Parcels tip from a level deck onto a 9.2 degree incline, and this wall closes one side. Datum: the level deck's top at its entry joint; positions are (distance towards the incline, depth), in mm.

The level deck is 920 long. The incline's upper joint lies at (1,701, 103). End flanges, 5 thick, are 484 high at the entry and 610 at the incline, square to its deck. The foot goes between the decks' sides, 89 deep, and a plate 2.5 outside them.

M10 carriage bolts: level deck, 75 and 840 along, 28 and 70 deep; incline, 56 and 105 from its joint, 28 and 70 deep, and 365 and 565, 50 deep.

The wall is lowered over a fitted pulley shaft at (1,010, 51), whose 60 mm locking rings draw out sideways. M6 screws pass at (1,123, 117), (1,130, 162) and (1,413, 122), and a 22 hoist ring at (1,300, 44).

Stacked parcels, each 350 high on a 5 mm belt, have the upper one's middle 530 up; someone may push the top with 500 N. 300 yearly.

The outline follows from what it joins: a level foot, a sloping foot and two end flanges. One sheet of 2.5 mm S235, laser-cut, folded and powder-coated, fills the gap between decks and plate.

- **Top edge:** a straight line between the two flanges, falling only 14. At its lowest, 484, it lies 46 below the middle of a parcel that rides on another, which can topple over it. It folds outward by 41 and down by 22 for stiffness.
- **Notch:** 188 wide, open at the bottom and reaching up to 20 below the level deck. The wall can be lowered over the pulley's shaft, and the locking rings pass under its edge with 0.8 to spare.
- **Holes:** 11 mm square for the carriage bolts, those on the incline turned with the slope. Round holes of 9, 11 and 24 clear the screws and the hoist ring.

Weak spot: 500 N on the top at mid-length may move it about 40 and stress it to about 220 MPa, close to yield. This is an estimate, still to be tested.

Too low: before the wall is made, its entry flange, the flange that this meets and the top edge there must rise from 484 to 610. The longer lever would bring the same push to about 250 MPa, past yield, so the sheet must then be S355MC, which yields at 355 MPa and takes the same folds. The top would move about 57; this too is an estimate, still to be tested.

CAD program (build123d, mm):

```python
"""Near hitch wall, drawn in place on the conveyor.

X = 0 is the belt's middle, Z = 0 the floor, and +Y leads away from the incline.
The brief's datum, the level deck's top at its entry joint, lies at Y = 1400, Z = 1219.
"""

import math
from build123d import *

CLEAR = {4: 4.5, 5: 5.5, 6: 6.6, 8: 9, 10: 11, 12: 13.5, 16: 17.5}
SLOPE = 9.2
FOOT_HEIGHT = 1067  # bed top where the incline's length is counted from
ENTRY_HEIGHT = 1219
ENTRY_L = 2286
DRIVE_S = 305
HITCH_BED_Y, ENTRY_Y = 480, 1400  # where each level section starts, toward the tail
BED_X = 470
BED_D = 89
ROWS = (-28, -70)  # bolt rows in the bed's side
SPLICE_BOLTS = (56, 105)  # from a bed's end
ENTRY_BOLTS = (305, ENTRY_L / 2)
WALL_T = 2.5
WALL_H = 610
CAP_W, CAP_LIP = 41, 22  # top flange and its lip
BAR_T = 5
CHEEK_L = 380
STANCHION_BOLTS = CHEEK_L - ENTRY_BOLTS[0]
BELT_T = 5
PULLEY_R = 50.8
CLAMP_BOLTS = ((-60, -50), (-260, -50))
HITCH_BED_BOLTS = (80, ENTRY_Y - HITCH_BED_Y - STANCHION_BOLTS)
HITCH_TOE_S = -310
HITCH_NOTCH = 20
SLING_HOLES, SLING_D = ((100, 1175), (1600, 1080)), 22  # for hoist rings
HITCH_GUARD_AT = (340, 1015)
HITCH_GUARD_SCREWS = (706, 164)
HITCH_FILLER_SCREW_S, HITCH_FILLER_SCREWS = -268, 46
INCLINE = Pos(0, 0, FOOT_HEIGHT) * Rot(-SLOPE, 0, 0) * Rot(0, 0, 180)


def on_incline(s, n):
    """The machine's y and z of a point s up the incline and n above its bed."""
    point = (INCLINE * Pos(0, s, n)).position
    return point.Y, point.Z


HITCH_WALL_H = round(on_incline(DRIVE_S, WALL_H)[1]) - ENTRY_HEIGHT - 15


def folded(points, t, r=None):
    """Section of a sheet with one face on the line through points and its metal to the left; r is the inner radius."""
    r = r or t
    line = [Vector(*p) for p in points]
    ways = [(b - a).normalized() for a, b in zip(line, line[1:])]
    lefts = [Vector(-w.Y, w.X) for w in ways]
    other = [p + (a + b) * (t / (1 + a.dot(b))) for p, a, b in zip(line, [lefts[0], *lefts], [*lefts, lefts[-1]])]
    with BuildSketch() as section:
        Polygon(*line, *other[::-1], align=None)
        for k in range(1, len(line) - 1):
            turns_left = ways[k - 1].cross(ways[k]).Z > 0
            for corner, radius in ((line[k], r + t * turns_left), (other[k], r + t * (not turns_left))):
                fillet(section.vertices().sort_by_distance(corner)[0], radius)
    return section.sketch


def outline(*points, r=0):
    """A polygon that faces +Z, with corners of radius r."""
    area = sum(a[0] * b[1] - b[0] * a[1] for a, b in zip(points, (*points[1:], points[0])))
    with BuildSketch() as shape:
        Polygon(*(points if area > 0 else points[::-1]), align=None)
        if r:
            fillet(shape.vertices(), r)
    return shape.sketch


def holes(points, d, travel=0, angle=0):
    """Round holes, or slots in which a bolt has that travel."""
    with BuildSketch() as pattern:
        with Locations(*points):
            if travel:
                SlotCenterToCenter(travel, d, rotation=angle)
            else:
                Circle(d / 2)
    return pattern.sketch


def square_holes(points, angle=0):
    """For the necks of carriage bolts."""
    with BuildSketch() as pattern:
        with Locations(*points):
            RectangleRounded(CLEAR[10], CLEAR[10], 1, rotation=angle)
    return pattern.sketch


def side(x):
    """The upright plane along the belt at x; its sketches are in y and z."""
    return Plane.YZ.offset(x)


def pairs(places):
    return [(y, z) for y in places for z in ROWS]


def grid(centre, du, dv):
    return [(centre[0] + u, centre[1] + v) for u in sorted({-du / 2, du / 2}) for v in sorted({-dv / 2, dv / 2})]


PIVOT_BOLTS = pairs(DRIVE_S - d for d in SPLICE_BOLTS)


def wall(top, bottom, bolts=()):
    """A right-hand wall sheet: top is the line of its flange toward +Y, bottom the rest of its outline back again."""
    corners = [Vector(0, *p) for p in top]
    cap = folded([(BED_X + CAP_W, -CAP_LIP), (BED_X + CAP_W, 0), (BED_X, 0), (BED_X, -CAP_LIP)], WALL_T)
    with BuildPart() as sheet:
        extrude(side(BED_X) * outline(*[(y, z - 3 * WALL_T) for y, z in top], *bottom), WALL_T)
        for a, b in zip(corners, corners[1:]):
            way = (b - a).normalized()
            relief = math.ceil(CAP_LIP * abs(way.Z / way.Y)) + 4 * (abs(way.Z) > 1e-6)  # a sloping flange stops short of its neighbours
            extrude(Plane(a + way * relief, x_dir=(1, 0, 0), z_dir=-way) * cap, 2 * relief - (b - a).length)
        if bolts:
            extrude(side(BED_X) * square_holes(bolts), WALL_T, mode=Mode.SUBTRACT)
    return sheet.part


HITCH_BOLTS = [(HITCH_BED_Y + y, ENTRY_HEIGHT + z) for y, z in pairs(HITCH_BED_BOLTS)]
HITCH_GUARD_HOLES = grid(HITCH_GUARD_AT, *HITCH_GUARD_SCREWS)
HITCH_FILLER_EYES = grid((HITCH_FILLER_SCREW_S, 0), 0, HITCH_FILLER_SCREWS)
HITCH_FILLER_HOLES = [on_incline(s, PULLEY_R + BELT_T + n) for s, n in HITCH_FILLER_EYES]


def hitch_wall(height):
    """Joins the incline's wall to the entry's; notched round the upper pulley."""
    s, y1 = DRIVE_S - BAR_T, ENTRY_Y - BAR_T
    front, toe = on_incline(s, WALL_H - 3 * WALL_T), on_incline(HITCH_TOE_S, -BED_D)
    skirt, notch = ENTRY_HEIGHT - BED_D, ENTRY_HEIGHT - HITCH_NOTCH
    bottom = [(y1, skirt), (HITCH_BED_Y, skirt), (HITCH_BED_Y, notch), (toe[0], notch), toe, on_incline(s, -BED_D)]
    necks = square_holes([on_incline(*p) for p in (*PIVOT_BOLTS, *CLAMP_BOLTS)], -SLOPE)
    with BuildPart() as sheet:
        add(wall([(front[0], front[1] + 3 * WALL_T), (y1, ENTRY_HEIGHT + height)], bottom, HITCH_BOLTS))
        for cut in (necks, holes([HITCH_GUARD_HOLES[1]], CLEAR[10]), holes(HITCH_FILLER_HOLES, CLEAR[8]), holes(SLING_HOLES[:1], SLING_D + 2)):
            extrude(side(BED_X) * cut, WALL_T, mode=Mode.SUBTRACT)
    return sheet.part


part = hitch_wall(HITCH_WALL_H)

with BuildPart() as other_hand:
    add(part)
    mirror(about=Plane.YZ, mode=Mode.REPLACE)

result = other_hand.part
```
